- Holds the screws of a lid that closes a small motor box from below, on the moving boom of a firefighting robot. One lies on each side.
- The box is 74 mm wide inside, with 3 mm mild steel walls. The lid bears on the walls' lower edges.
- Two M5 × 12 screws a side come up through the 3 mm lid, 130 mm apart along the box, 31 mm from its middle.
- A motor 42 mm across is lowered out between the two parts and needs a 46 mm gap.
- There are over 200 mm of straight wall to use behind the front wall.
- Load: the lid's weight and a light sensor wire, with shaking. Spray drips here.
- 20 a year.

The 3 mm edges of the walls are too narrow to tap for M5. A 12 mm square S235 bar welded inside the wall gives each screw a proper thread.

The bar's width puts its middle 6 mm from the wall, which is where the screws come up. Between the two bars 50 mm stay open, so the 42 mm motor passes with 4 mm on each side.

It is 170 mm long, with two M5 threads right through at 130 mm pitch and 20 mm of bar beyond each. After the lid, 9 mm of screw engages. The bar lies flush with the walls' edges, so the lid seats on both. It is sawn, drilled and tapped, then painted with its threads masked.

The model, in FreeCAD:

```python
"""Lid bar."""

import FreeCAD as App
import Part
from FreeCAD import Vector

SIDES = (-1, 1)
LID_BAR = (12, 170)
LID_SCREW_PITCH = 130


def through(shape, d, points, thickness):
    """Holes through a plate that lies evenly about z = 0."""
    holes = [Part.makeCylinder(d / 2, thickness, Vector(x, y, -thickness / 2)) for x, y in points]
    return shape.cut(holes)


def bar(width, height, length):
    """Flat or square bar along y."""
    return Part.makeBox(width, length, height, Vector(-width / 2, -length / 2, -height / 2))


piece = bar(LID_BAR[0], *LID_BAR)
piece = through(piece, 5, [(0, s * LID_SCREW_PITCH / 2) for s in SIDES], LID_BAR[0])

result = piece
Part.show(result)
```
